Three of these pins go into each robot, 90 a year, in two kinds of place that share their sizes. Measured from the outer face of an iron wall, the wall has a 60 mm bore and is 64 mm thick, and the part to be carried begins at 69 mm. The flat round the bore is at least 116 mm across and can be tapped. Two pins face each other and carry a spring can between them in plain bushes of 50 mm bore, 30 mm long. Each takes 41 kN while the can rocks slowly, and the can may float 1 mm sideways in all. The third carries a swinging stop, 35 mm thick with a 50.5 mm hole. In a crash the stop bends and loads its pin with about 130 kN. Nothing may reach beyond 104 mm. Pins must go in and come out from outside.

Access from outside gives a flanged, stepped pin. The 110 mm flange is held by four M8 screws, sunk into its 14 mm thickness. A 60 mm seat fills the wall and runs on to 68.5 mm, so its shoulder stands 0.5 mm off the carried part; two facing pins thus leave the can its 1 mm. The 50 mm journal ends at 100.5 mm, past the bush and short of the limit.

The crash sets the material. 130 kN acts about 16 mm beyond the shoulder, and 130,000 × 16 / 12,270 gives 170 MPa of bending in the journal. Quenched and tempered 42CrMo4 takes that without a set, so the pin outlives the stop. The can's 41 kN gives 41,000 / (50 × 30) = 27 MPa on the bush.

Every step is round, so the pin is turned, and both diameters are ground to 0.04 mm under size, to slide in by hand.

The part in build123d (millimetres):

```python
"""Trunnion pin. The wall's outer face is z = 0; the flange stands on it and the shank points down, so depths are negative."""

import math
from collections import namedtuple
from build123d import *

STOCK = 4  # on milled faces
SLIP = 0.04
LEAD = 1  # lead-in chamfer
BREAK = 0.3
BEVEL = 1.5
PITCH = {3: 0.5, 4: 0.7, 5: 0.8, 6: 1, 8: 1.25, 10: 1.5, 12: 1.75, 16: 2, 20: 2.5, 24: 3, 36: 2}
CLEARANCE = {3: 3.4, 4: 4.5, 5: 5.5, 6: 6.6, 8: 9, 10: 11, 12: 13.5, 16: 17.5, 20: 22}
TAP_DRILL = {3: 2.5, 4: 3.3, 5: 4.2, 6: 5, 8: 6.8, 10: 8.5, 12: 10.2, 16: 14, 20: 17.5, 24: 21, 36: 34}
COUNTERBORE = {6: 11, 8: 15, 10: 18, 12: 20, 16: 26}
POINT = math.tan(math.radians(31))  # of a 118 degree drill
GROOVE_WIDTH = 4
GROOVE_DEPTH = 2.3
DOWEL, DOWEL_LENGTH = 16, 40  # ISO 2338
SLOT_WIDTH, SLOT_RUN, SLOT_DEPTH = DOWEL + 0.1, 1.5, DOWEL_LENGTH / 2 + 2  # for a dowel beside a pilot or another dowel
SHIM = 0.5  # DIN 988; its thickness is picked to preload an eye's bearings
Bearing = namedtuple("Bearing", "name bore outer width cup rollers grams")
Nut = namedtuple("Nut", "name thread pitch outer face height")
Pivot = namedtuple("Pivot", "name bearing nut seat seal seal_width flange flange_t pin_circle pin_screw carrier gap eye lip radius cap cap_t cap_circle cap_screw screws sunk spigot shim pilot", defaults=(None,))  # pilot: of a cap that closes no bearing's seat
SMALL = Pivot("Link", Bearing("32010", 50, 80, 20, 15.5, 20, 380), Nut("KM 9", 45, 1.5, 65, 56, 10), 60, 75, 8, 110, 14, 86, 8, 60, 6, 60, 6, 63, 120, 14, 102, 6, 4, 6, 6 - SHIM, 63)
TRUNNION_FACE = 319
CAN_BOSS = 250
TRUNNION_BUSH = (50, 55, 30)


def level(way, z, x=0, y=0):
    """A plane that looks up (1) or down (-1)."""
    return Plane((x, y, z), x_dir=(1, 0, 0), z_dir=(0, 0, way))


def within(plane, x=0, y=0, z=0, turn=0, flip=False):
    """The plane shifted, turned about its normal and perhaps turned over, all in its own axes."""
    return Plane(plane.location * Pos(x, y, z) * Rot(0, 0, turn) * Rot(180 * flip, 0, 0))


def polar(radius, angle):
    return radius * math.cos(math.radians(angle)), radius * math.sin(math.radians(angle))


def circle_of(d, count, start=None):
    """Evenly spaced points on a circle, half a step off the x axis unless start says otherwise."""
    return [polar(d / 2, (180 / count if start is None else start) + 360 * k / count) for k in range(count)]


def belt(circles, inset=0):
    """The outline that runs anticlockwise round circles (x, y, radius); a negative radius is a hollow."""
    circles, runs, edges = [(Vector(x, y), r - inset) for x, y, r in circles], [], []
    for (a, ra), (b, rb) in zip(circles, circles[1:] + circles[:1]):
        heading = math.atan2((b - a).Y, (b - a).X) - math.asin((rb - ra) / (b - a).length)
        left = Vector(-math.sin(heading), math.cos(heading))
        runs.append((a - left * ra, b - left * rb))
    for (p, q), (onward, _) in zip(runs, runs[1:] + runs[:1]):
        edges.append(Edge.make_line(p, q))
        if (onward - q).length > 1e-6:
            edges.append(Edge.make_tangent_arc(q, q - p, onward))
    return Wire(edges)


def corners(points):
    """The circles that round a polygon's corners (x, y) or (x, y, radius); a negative radius is a chamfer."""
    spots, circles = [Vector(*p[:2]) for p in points], []
    for k, (spot, point) in enumerate(zip(spots, points)):
        back, on, r = (spots[k - 1] - spot).normalized(), (spots[(k + 1) % len(spots)] - spot).normalized(), (*point, 0)[2]
        if r < 0:
            circles += [(p.X, p.Y, 0) for p in (spot - back * r, spot - on * r)]
        else:
            centre = spot + (back + on) * (r / abs(back.cross(on).Z)) if r else spot
            circles.append((centre.X, centre.Y, math.copysign(r, on.cross(back).Z)))
    return circles


def oblong(w, h, r, x=0, y=0):
    return [(x + i * (w / 2 - r), y + j * (h / 2 - r), r) for i, j in ((1, -1), (1, 1), (-1, 1), (-1, -1))]


def prism(at, circles, low, high):
    """An outline drawn straight along the plane's normal."""
    return Solid.extrude(Face(belt(circles)).moved(at.location * Pos(0, 0, low)), at.z_dir * (high - low))


def turned(at, profile):
    """A body of revolution about the plane's normal, from the corners of its half section."""
    return Solid.revolve(Face(belt(corners(profile))).moved(Plane.XZ.location), 360, Axis.Z).moved(at.location)


def barrel(at, d, low, high, bore=0):
    return turned(at, [(bore / 2, low), (d / 2, low), (d / 2, high), (bore / 2, high)])


class Faced(namedtuple("Faced", "at d open stock", defaults=(0, STOCK))):
    """A round face, of diameter d round an opening."""

    def solids(self):
        return [barrel(self.at, self.d + 2, 0, self.stock + 1)]


class Land(namedtuple("Land", "at d island")):
    """A ring face round a boss."""

    def solids(self):
        return [barrel(self.at, self.d + 2, 0, STOCK + 1, self.island)]


class Pad(namedtuple("Pad", "at w h stock", defaults=(STOCK,))):
    """An oblong face."""

    def solids(self):
        return [prism(self.at, oblong(self.w, self.h, 0), 0, self.stock + 1)]


class Bore(namedtuple("Bore", "at d depth cored lead stock", defaults=(LEAD, 0))):
    """A seat, opened from the cored diameter, with a lead-in; stock is what stands above its mouth."""

    def solids(self):
        r = self.d / 2
        mouth = [(r, -self.lead), (r + self.lead, 0)] if self.lead else [(r, self.stock)]
        return [turned(self.at, [(0, -self.depth), (r, -self.depth), *mouth, (0, self.stock)])]


class Spigot(namedtuple("Spigot", "at d depth outer")):
    """A pilot of diameter d, and the shoulder round it."""

    def solids(self):
        r, out = self.d / 2, self.outer / 2 + 1
        return [turned(self.at, [(r, -self.depth), (out, -self.depth), (out, 0), (r - LEAD, 0), (r, -LEAD)])]


class Groove(namedtuple("Groove", "at d")):
    """For a face O-ring of bore d."""

    def solids(self):
        return [barrel(self.at, self.d + 2 * GROOVE_WIDTH, -GROOVE_DEPTH, 0, self.d)]


class Ledge(namedtuple("Ledge", "at length depth")):
    """One pass of a 20 mm cutter along the plane's y, which trues the back of a flange."""

    def solids(self):
        return [prism(self.at, oblong(20, self.length, 0), -self.depth, 0)]


class Slot(namedtuple("Slot", "at radius angle")):
    """For a dowel that only clocks a piece, which a pilot or another dowel locates: it fits across, and has room along the radius."""

    @property
    def plane(self):
        return within(self.at, *polar(self.radius, self.angle), turn=self.angle)

    def solids(self):
        return [prism(self.plane, [(way * SLOT_RUN, 0, SLOT_WIDTH / 2) for way in (-1, 1)], -SLOT_DEPTH, 0)]


class Bevel(namedtuple("Bevel", "at length")):
    """A chamfer on an edge along the plane's y; its x points off the metal."""

    def solids(self):
        return [prism(Plane(self.at.origin, self.at.x_dir, -self.at.y_dir), corners([(-BEVEL - STOCK - 1, STOCK + 1), (1, -BEVEL - 1), (1, STOCK + 1)]), -self.length / 2, self.length / 2)]


class Holes(namedtuple("Holes", "kind at points size depth through mouth", defaults=(False, 0))):
    """A pattern of holes: "tapped" (depth of thread), "clear" or "sunk" for a screw of that size, "drilled" or "reamed". mouth is a chamfer."""

    @property
    def drill(self):
        return {"tapped": TAP_DRILL, "clear": CLEARANCE, "sunk": CLEARANCE}.get(self.kind, {}).get(self.size) or self.size - 0.2 * (self.kind == "reamed")

    @property
    def pitch(self):
        return PITCH.get(self.size, 0)

    @property
    def drilled(self):
        """How deep the drill's full diameter goes."""
        return self.depth + (3 * self.pitch if self.kind == "tapped" else 2)

    @property
    def sized(self):
        """How deep the tap or the reamer goes."""
        return self.depth if self.kind == "tapped" else self.drilled

    def solids(self):
        r = self.drill / 2
        tip = [(0, -self.drilled - r * POINT), (r, -self.drilled)]
        if self.kind in ("tapped", "reamed"):
            wall = [(0, -self.depth - 1), (self.size / 2, -self.depth - 1), (self.size / 2, 0)] if self.through else [*tip, *[(r, -self.depth)] * (self.kind == "tapped"), (self.size / 2, -self.sized), (self.size / 2, 0)]
        elif self.kind == "sunk":
            wall = [*tip, (r, -self.size - 1), (COUNTERBORE[self.size] / 2, -self.size - 1), (COUNTERBORE[self.size] / 2, 0)]
        else:
            wall = [*tip, (r, 0)]
        if self.mouth:
            wall[-1:] = [(wall[-1][0], -self.mouth), (wall[-1][0] + self.mouth, 0)]
        hole = turned(Plane.XY, [*wall, (0, 0)])
        return [hole.moved(self.at.location * Pos(x, y)) for x, y in self.points]


def machine(features):
    """Takes the features off the part that is being built: faces, then seats, then holes."""
    for pad in [feature for feature in features if isinstance(feature, Pad)]:
        add(pad.solids(), mode=Mode.SUBTRACT)
    for kinds in ((Faced, Land), (Bore, Spigot, Groove, Ledge), (Holes, Slot, Bevel)):
        if cuts := [cut for feature in features if isinstance(feature, kinds) for cut in feature.solids()]:
            add(cuts, mode=Mode.SUBTRACT)


Pin = namedtuple("Pin", "pivot shoulder nut_z fit", defaults=(0,))


def standard_pin(p):
    shoulder = p.carrier + p.gap + p.lip + p.seal_width
    return Pin(p, shoulder, shoulder + 2 * p.bearing.width)


LINK_PIN = standard_pin(SMALL)
TRUNNION_SHOULDER = TRUNNION_FACE - CAN_BOSS - 0.5


def flange_outline(d, t):
    return [(0, t), (d / 2 - 2, t), (d / 2, t - 2), (d / 2, 0)]


def pin_holes(pin):
    p = pin.pivot
    return [Holes("sunk", level(1, p.flange_t), circle_of(p.pin_circle, p.screws), p.pin_screw, p.flange_t, mouth=BREAK)]


def trunnion_outline():
    seat, journal, tip = (SMALL.seat - SLIP) / 2, (TRUNNION_BUSH[0] - SLIP) / 2, -TRUNNION_SHOULDER - TRUNNION_BUSH[2] - 2
    return [*flange_outline(SMALL.flange, SMALL.flange_t), (seat, 0), (seat, LEAD - TRUNNION_SHOULDER), (seat - LEAD, -TRUNNION_SHOULDER), (journal, -TRUNNION_SHOULDER), (journal, tip + LEAD), (journal - LEAD, tip), (0, tip)]


with BuildPart() as pin:
    add(turned(Plane.XY, trunnion_outline()))
    machine(pin_holes(LINK_PIN))

result = pin.part
```
